- Job: the right-hand longitudinal of a spraying drone's frame. It joins the front and rear cross beams and carries half the tank and half the battery.
- Datum: centre of the joint on the front beam's rear face. The rear beam's face is parallel, 498 mm behind and 181 mm lower.
- A plug 22.2 mm wide, 40.8 high and 44 long sits in each end. It has two 5.5 mm cross holes, 33 mm along the rail from the joint and 11 mm above and below its middle.
- Outer side: a tank plate with 5.5 mm holes on the rail's middle line, 99, 171 and 294 mm along.
- Inner side: a battery guide with two 5.5 mm holes, 425 and 446 mm along, 2.4 mm below and above the middle line.
- Load: a rotor's 220 N, 495 mm ahead of the front joint.
- Outdoors, sprayed and hosed daily. 500 a year.

The two beam faces are offset by 181 mm over 498, so the rail runs at 20 degrees to their normal and is 530 mm long, with both ends mitred parallel.

Standard 6061-T6 box of 25.4 x 44.45 x 1.5 mm takes the plugs with little play. The rotor is 0.59 m ahead of the tank plate's first bolt and bends the rail there with 220 x 0.59 = 130 N m. Its section modulus is about 2,380 mm³, so the stress is 55 MPa. Sawing and a drill jig are all it needs.

At the ends the plugs back up the walls, so plain 5.5 mm holes will do. The other five bolts would squeeze the hollow box. There one wall is opened to 8 mm for a spacer sleeve, which stands on the inside of the far wall. The 8 mm holes are in the outer wall for the tank plate and in the inner wall for the battery guide. Anodising protects the surface from the spray.

The part in build123d (millimetres):

```python
"""Right rail."""

import math
from functools import cache
from build123d import *

PITCH = 7.5  # beams, pivots and covers stand nose-down by this angle
FRONT_PIVOT = (-232, 565)  # y, z
RAIL_RUN, RAIL_SLOPE = 498, 20
RAIL_DROP = RAIL_RUN * math.tan(math.radians(RAIL_SLOPE))
RAIL_LENGTH = math.hypot(RAIL_RUN, RAIL_DROP)
RAIL_W = 25.4
RAIL_H = 44.45
BOX_WALL = 1.5
PLUG_BOLT = (33, 11)
SLEEVE_HOLE = 8
PLATE_BOLTS = (-135, -65, 55)
BATTERY_Y = 193
GUIDE_BOLT = 11
SIDES = (1, -1)


def tan(angle):
    return math.tan(math.radians(angle))


def spot(place, *point):
    return (place * Pos(*point)).position


front = Pos(0, *FRONT_PIVOT) * Rot(PITCH, 0, 0)
rail_line = front * Rot(-RAIL_SLOPE, 0, 0)


def rail_z(y):
    return FRONT_PIVOT[1] - (y - FRONT_PIVOT[0]) * tan(RAIL_SLOPE - PITCH)


GUIDE_BOLT_Z = rail_z(BATTERY_Y)
plate_bolts = [(y, rail_z(y)) for y in PLATE_BOLTS]
guide_bolts = [(BATTERY_Y + s * GUIDE_BOLT, GUIDE_BOLT_Z) for s in SIDES]
rail_holes = [(y, s * PLUG_BOLT[1]) for y in (PLUG_BOLT[0], RAIL_LENGTH - PLUG_BOLT[0]) for s in SIDES]
rail_holes += [tuple(spot(rail_line.inverse(), 0, y, z))[1:] for y, z in plate_bolts + guide_bolts]
sleeve_seats = [(side, *hole) for side, hole in zip([1] * len(plate_bolts) + [-1] * len(guide_bolts), rail_holes[4:])]  # 1: in the outer wall


def turned(profile):
    """A solid of revolution about z from (radius, z) corners."""
    with BuildPart() as part:
        with BuildSketch(Plane.XZ):
            Polygon(*profile, align=None)
        revolve(axis=Axis.Z)
    return part.part


def bore(place, d, depth, point=False):
    """A hole that goes down from the place; point adds the drill's cone."""
    return place * turned([(0, 0), (d / 2, 0), (d / 2, -depth), (0, -depth - 0.3 * d * point)])


def box_section(w, h):
    with BuildSketch() as section:
        RectangleRounded(w, h, BOX_WALL)
        Rectangle(w - 2 * BOX_WALL, h - 2 * BOX_WALL, mode=Mode.SUBTRACT)
    return section.sketch


def mitre(y):
    return Plane((0, y, 0), z_dir=(0, 1, tan(RAIL_SLOPE)))


@cache
def make_left_rail():
    with BuildPart() as rail:
        extrude(Plane.XZ.offset(20) * box_section(RAIL_W, RAIL_H), RAIL_LENGTH + 40, dir=(0, 1, 0))
        split(bisect_by=mitre(0))
        split(bisect_by=mitre(RAIL_LENGTH), keep=Keep.BOTTOM)
        with Locations(Plane.YZ), Locations(*rail_holes):
            Hole(5.5 / 2)
        add([bore(Pos(side * RAIL_W / 2, y, z) * Rot(0, side * 90, 0), SLEEVE_HOLE, RAIL_W / 2) for side, y, z in sleeve_seats], mode=Mode.SUBTRACT)
    return rail.part


part = make_left_rail()
about = Plane.YZ

with BuildPart() as other:
    add(part.mirror(about))

result = other.part
```
